- Shelf behind a cutting gantry's carriage; carries the cross drive over the beam's rack.
- Datum: the carriage's back plane (x = 0, rearward), its middle (y = 0), and the drive's seat as height 0.
- Carriage: M8 screws from the front at y ±39 and ±85, 10 mm below the seat, reaching 19.5 mm in.
- Drive: axis at x 97; nose 56 mm across, 20 mm deep; M8 at ±60 (x) and ±52 (y) from it.
- The rack's upper side is 40 mm below the seat.
- Home sensor M12 x 1 at x 135, y -85.
- Edges, M6, 10 mm below the seat: hood at y ±112, x 30 and 245; bracket at y -112, x 99 and 199; cable bracket at x 262, y -69 and -25; earth screws at x 262, y 2 and 30.
- Top: belt guard, M5 at x 42 and 235, y ±84.
- Loads: 1 kN along y at the pinion; 300 N of weight at x 150.
- 40 a year.

Everything on the carriage's rear hangs on this piece and accelerates with it, so I mill it from 6061 plate, 262 x 224 x 20 mm, and anodise it. Its edges are then the seats for hood and brackets, and no extra lugs are needed. Anodising insulates, and the protective earth runs through the plate from one earth screw to the other, so both of these threads and a 12 mm spot round each must be masked and stay bare.

The 20 mm thickness equals the depth of the drive's nose, leaves 20 mm over the rack and gives room for M8 threads in the front edge. That joint is only 20 mm high: 300 N x 150 mm over a 10 mm lever pulls with 4.5 kN, or 1.1 kN on each of four screws. The pinion's 1 kN, 97 mm behind the joint, adds about 0.5 kN on an outer one. The threads are 22 mm deep, since aluminium needs the length.

The nose passes a 58 mm bore, so the drive can shift to set the tooth mesh. Two set-ups finish the faces; the edge threads are tapped in a jig.

The model, in CadQuery:

```python
"""Drive deck. z = 0 is the beam's mid-height, 164 mm below the drive's seat."""

import cadquery as cq

SIDES = (-1, 1)  # near, far


def row(count, pitch, middle=0):
    return [middle + (k - (count - 1) / 2) * pitch for k in range(count)]


PITCH = {3: 0.5, 4: 0.7, 5: 0.8, 6: 1, 8: 1.25, 10: 1.5, 12: 1.75, 16: 2, 24: 3}
FLANGE_H = 36
MODULE = 2
PINION_TEETH = 18
RACK_H = 25
PINION_R = MODULE * PINION_TEETH / 2
MESH = RACK_H - MODULE + PINION_R  # the rack's back to the pinion's axis
REACH = 60
NOSE_D = 56
BEAM_W = 150
BEAM_H = 200
BEAM_X = 1743
RAIL_PAD_T = 6
RACK_PAD_T = 4
Y_RACK_X = -61
HEAD_X = BEAM_X - BEAM_W / 2 - RAIL_PAD_T - FLANGE_H
CARRIAGE_W = 224
DRIVE_DECK_L, DRIVE_DECK_T, DRIVE_DECK_Z = 262, 20, BEAM_H / 2 + RACK_PAD_T + REACH
DRIVE_DECK_MID = DRIVE_DECK_Z - DRIVE_DECK_T / 2
DRIVE_DECK_HOLES = [(y, 0) for y in (-85, -39, 39, 85)]
Y_REDUCER = (BEAM_X + Y_RACK_X + MESH - HEAD_X, 0)
HOUSING_HOLES = [(x, y) for x in row(2, 120, Y_REDUCER[0]) for y in row(2, 104)]
Y_SENSOR = (135, -85)
DECK_EARTHS = [(y, 0) for y in (30, 2)]
Y_GUARD_Y = 72
Y_GUARD_HOLES = [(x, s * (Y_GUARD_Y + 12)) for s in SIDES for x in (42, 235)]
HOOD_HOLES = [(x, 0) for x in (30, 245)]
BRACKET_X = 149
BRACKET_LOW = [(x, 0) for x in row(2, 100, BRACKET_X)]
TOW_Y = (-80, -14)
TOW_HOLES = [(y, 0) for y in row(2, 44, sum(TOW_Y) / 2)]


def tap(body, face, points, d, depth):
    """Blind threads; the core hole runs three pitches deeper."""
    core = round(d - PITCH[d] + 0.01, 1)
    return (
        body.copyWorkplane(cq.Workplane(face))
        .pushPoints(points)
        .cboreHole(core, d, depth, depth + 3 * PITCH[d])
    )


# Side faces, each with its origin at mid-thickness; "back" is the edge at the carriage (x = 0), "front" the rear edge
back = cq.Plane(origin=(0, 0, DRIVE_DECK_MID), xDir=(0, 1, 0), normal=(-1, 0, 0))
front = cq.Plane(origin=(DRIVE_DECK_L, 0, DRIVE_DECK_MID), xDir=(0, 1, 0), normal=(1, 0, 0))
near, far = (
    cq.Plane(origin=(0, s * CARRIAGE_W / 2, DRIVE_DECK_MID), xDir=(1, 0, 0), normal=(0, s, 0))
    for s in SIDES
)

part = (
    cq.Workplane("XY", origin=(0, 0, DRIVE_DECK_Z))
    .moveTo(DRIVE_DECK_L / 2, 0)
    .rect(DRIVE_DECK_L, CARRIAGE_W)
    .extrude(-DRIVE_DECK_T)
    .pushPoints([Y_REDUCER])
    .hole(NOSE_D + 2, DRIVE_DECK_T)
    .pushPoints(HOUSING_HOLES)
    .hole(8, DRIVE_DECK_T)
    .pushPoints([Y_SENSOR])
    .hole(12, DRIVE_DECK_T)
    .pushPoints(Y_GUARD_HOLES)
    .hole(5, DRIVE_DECK_T)
)
part = tap(part, back, DRIVE_DECK_HOLES, 8, 22)
part = tap(part, near, HOOD_HOLES + BRACKET_LOW, 6, 18)
part = tap(part, far, HOOD_HOLES, 6, 18)
part = tap(part, front, TOW_HOLES + DECK_EARTHS, 6, 18)

result = part
```
